On a cart's bogie, two upright hangers carry the pivot pins of a swinging drive arm. This part joins the hangers and stops the arm's swing.

Datum: x from the arm's middle, y out from the bogie's middle line, heights from the floor.
- Hanger inner faces at x = ±188.5, from y = 140 to 660. At their outer end the tops lie at 530.
- Bogie web's face at y = 140.
- Pins along x, at y = 500, height 400.
- The drive wheel at y = −250 pulls along x with 59 kN.
- At ±2° of swing the arm's two cheeks (x 136 to 181) must meet this part at height 490, at y = 640 or 360. The arm's top plate reaches 480 between them.
- The arm's oil pressure is drained before its wheel is lifted, so the stops take about 25 kN.
- 24 a year.

The wheel's pull tries to twist the pair of hangers sideways. At the pins it amounts to 59 kN × 0.75 m = 44 kN m about an upright axis. A flat plate between the hangers resists that in its own plane, where it is stiffest.

The plate fills the space: 377 mm between the hangers and 520 mm from the web to their outer end. At 30 mm thickness the bending stress is 62 MPa, even with no help from the hangers.

Its underside lies at 490 and serves as the stop in both directions, so no separate blocks are needed. The arm's top plate passes 10 mm below. The upper face comes to 520 and leaves 10 mm of hanger for the weld.

It is plasma cut from S355, as a rectangle without holes.

CAD program (OpenSCAD, mm):

```openscad
// Hanger tie. Its underside, 490 above the floor, lies on z = 0.

$fn = 96;

PLATE_T = 30;
PIVOT_T = 45;
BUSH_FLANGE_T = 4;
END_PLAY = 0.5;
SHIM_T = 3;  // picked from 1 to 6 at assembly, to take up the weldments' scatter
PIVOT_GAP = BUSH_FLANGE_T + END_PLAY + SHIM_T;
BOGIE_Y = 115;
BOGIE_WEB_T = 25;
CHEEK_X = 136;
SWING_Y = 500;
HANGER_X = CHEEK_X + PIVOT_T + PIVOT_GAP;
TIE_HALF = 160;

module window(x0, x1, y0, y1) {
    translate([x0, y0])
        square([x1 - x0, y1 - y0]);
}

module hanger_tie() {
    linear_extrude(PLATE_T)
        window(-HANGER_X, HANGER_X, BOGIE_Y + BOGIE_WEB_T, SWING_Y + TIE_HALF);
}

hanger_tie();
```
